- Holds apart two neighbouring field coils on a four-pole rotor, so that spinning does not bow their sides outward.
- Datum: the rotor's axis, with u and v along two neighbouring poles. The coils' flat sides lie at u = 105 and v = 105 and meet in a right angle.
- Each pole's shoe begins 160 from the axis, and its tip overhangs its coil's side by 5.
- The core is 330 long; cooling air must pass along the gap between the coils.
- At 1,500 rpm each coil side pushes sideways with about 30 N per mm of its length.
- The poles are magnetic, and flux must not leak from one to the next.
- The rotor is soaked in resin after winding.
- 800 a year.

A solid block would fill the gap and stop the air. An angle lies flat on both coils and leaves the middle open. Its legs are 55 long, from the corner at 105 out to the shoes at 160, and 5 thick, so each leg's end sits under a shoe's tip. Each coil pushes the wedge with 30 × 240 = 7.2 kN, and the tips hold it: with the wedge's own pull, about 8 kN on 5 × 240 mm is 7 MPa. No screws are needed, and the resin stops it from sliding along.

Steel would bridge the poles magnetically, so I use aluminium 6061-T6, which also adds only 0.34 kg. It is sawn 240 long from angle and covers most of the coil's straight side.

Bending is the weak spot. If the coil gave no help, a leg would see about 170 MPa at its root. The alloy stands that, but I want an overspeed test.

The model, in CadQuery:

```python
"""Coil wedge. An angle that lies against two field coils, under the tips of their pole shoes.

The origin is the angle's heel at mid-length, at u = 105 and v = 105 from the rotor's axis; x runs along the rotor, y along u and z along v.
"""

import cadquery as cq

POLE_W = 130
SHOE_W = 220
SHOE_R = 160
FIELD_BUILD = 40
WEDGE_L = 240

COIL_SIDE = POLE_W / 2 + FIELD_BUILD
WEDGE_LEG, WEDGE_T = SHOE_R - COIL_SIDE, SHOE_W / 2 - COIL_SIDE

result = (
    cq.Workplane("YZ")
    .polyline([(0, 0), (WEDGE_LEG, 0), (WEDGE_LEG, WEDGE_T), (WEDGE_T, WEDGE_T), (WEDGE_T, WEDGE_LEG), (0, WEDGE_LEG)])
    .close()
    .extrude(WEDGE_L / 2, both=True)
)
```
